A toy's battery box holds two AAA cells side by side, pointing opposite ways. This part joins them in series at one end.

- Datum: the axis of the only fixing hole, for a 2.2 mm screw, and the top of its 4.4 mm boss. x points toward the cells' end faces, y across.
- Cell axes: y = ±5.4, 11.4 mm below the boss top. End faces at x = 2.9.
- Either cell may leave up to 0.75 mm more room, independently of the other.
- Two slots lead down into the box, each 7.5 mm wide and centred on a cell, from x = 2.6 to 4.9.
- Ribs stop each cell after 0.5 mm of travel.
- It carries 0.3 A, briefly 0.9 A, and needs no lead.
- Frequent cell changes, some leakage.
- 60,000 toys a year, one in each.

Two cells of different length need two independent springs, but one screw should hold both. So a single stamping has a common foot 17.8 mm wide and two legs, each 7 mm wide, with a 3.8 mm gap between them. Each leg finds its own cell, and the foot carries the current across.

Phosphor bronze strip 0.25 mm thick gives spring and conductivity, and nickel plating guards against leakage.

Each leg turns down through 100° and so leans toward the cell. A 32° bend back at the cell's axis forms a smooth knee, which suits the pip of one cell and the flat end of the other. The tail below the knee leads the cell in; its tip stands 0.25 mm clear of the end face.

The foot measures 2.60 mm from the screw's axis to the bend, and the leg 10.24 mm between bends. With these flats a first bend of 95° would be too slack: each knee would stand at x = 2.7, only 0.2 mm past the cell's end face, and a cell that leaves 0.75 mm more room would be missed by 0.55 mm. At 100° the free knee stands at x = 1.8. Each leg is pressed back 1.1 mm, and still about 0.35 mm by the shortest cell.

The free knees thus reach 0.8 mm behind the slots' near edge at x = 2.6. So the part goes in 1 mm forward of its place, and is drawn back over its boss before the screw is driven.

The gap starts 2.4 mm in front of the screw's axis, so the foot stays whole round the 2.5 mm hole and under the screw's head. All bends run straight across the strip, which keeps the tool simple.

CAD program (CadQuery, mm):

```python
"""Bridge contact."""

import math
import cadquery as cq

CLEAR = 2.5
CELL_Y = 5.4
CELL_Z = 23.1
STRIP_T, STRIP_W, STRIP_R, CONTACT_PRESS = 0.25, 7, 1, 0.2
CONTACT_Z, CONTACT_BACK, CONTACT_FOOT, CONTACT_BENDS, CONTACT_TIP = 34.5, 2.9, 2.4, (95, 32), 3.4
CONTACT_FREE = 5  # degrees that the first bend is made further than it sits: each leg is pressed back 1.1, and 0.35 by the shortest cell


def polar(centre, radius, degrees):
    """The point at that distance and direction from centre."""
    a = math.radians(degrees)
    return centre[0] + radius * math.cos(a), centre[1] + radius * math.sin(a)


def block(x0, x1, y0, y1, z0, z1):
    return cq.Workplane("XY").box(x1 - x0, y1 - y0, z1 - z0, centered=False).translate((x0, y0, z0))


def contact_path():
    """Lengths of the contact's foot and leg between bends, such that its knee presses on the cell's centre."""
    down, out = (math.radians(a) for a in CONTACT_BENDS)
    r, lean = STRIP_R + STRIP_T / 2, down - math.pi / 2
    leg = (CONTACT_Z + STRIP_T / 2 - CELL_Z - r * (1 - math.cos(down)) - r * math.sin(lean)) / math.cos(lean)
    foot = CONTACT_BACK - CONTACT_PRESS + STRIP_T / 2 + leg * math.sin(lean) + 2 * r * (1 - math.cos(lean)) - r
    return foot, leg


def contact(legs):
    """A spring contact about its screw: a foot, and a leg down to the cell at each y"""
    foot, leg = contact_path()
    inner, outer, half = STRIP_R, STRIP_R + STRIP_T, max(legs) + STRIP_W / 2
    down, out = CONTACT_BENDS[0] + CONTACT_FREE, CONTACT_BENDS[1]

    # centres of the two bends, and the directions from them in which their arcs end
    bend = (foot, -STRIP_R)
    knee = polar(polar(bend, inner + outer, 90 - down), leg, -down)
    bend_end, knee_start, knee_end = 90 - down, 270 - down, 270 - down + out

    part = (
        cq.Workplane("XZ")
        .moveTo(-CONTACT_FOOT, STRIP_T)
        .lineTo(foot, STRIP_T)
        .threePointArc(polar(bend, outer, 90 - down / 2), polar(bend, outer, bend_end))
        .lineTo(*polar(knee, inner, knee_start))
        .threePointArc(polar(knee, inner, knee_start + out / 2), polar(knee, inner, knee_end))
        .lineTo(*polar(polar(knee, inner, knee_end), CONTACT_TIP, out - down))
        .lineTo(*polar(polar(knee, outer, knee_end), CONTACT_TIP, out - down))
        .lineTo(*polar(knee, outer, knee_end))
        .threePointArc(polar(knee, outer, knee_start + out / 2), polar(knee, outer, knee_start))
        .lineTo(*polar(bend, inner, bend_end))
        .threePointArc(polar(bend, inner, 90 - down / 2), (foot, 0))
        .lineTo(-CONTACT_FOOT, 0)
        .close()
        .extrude(half, both=True)
    )
    for a, b in zip(legs, legs[1:]):
        part = part.cut(block(CONTACT_FOOT, 10, a + STRIP_W / 2, b - STRIP_W / 2, -20, 1))
        part = part.cut(block(0, 10, a + STRIP_W / 2, b - STRIP_W / 2, -20, -1))  # the free knees lean back under the foot
    return part.cut(cq.Workplane("XY", origin=(0, 0, -1)).circle(CLEAR / 2).extrude(2))


def make_bridge_contact():
    return contact([-CELL_Y, CELL_Y])


result = make_bridge_contact()
```
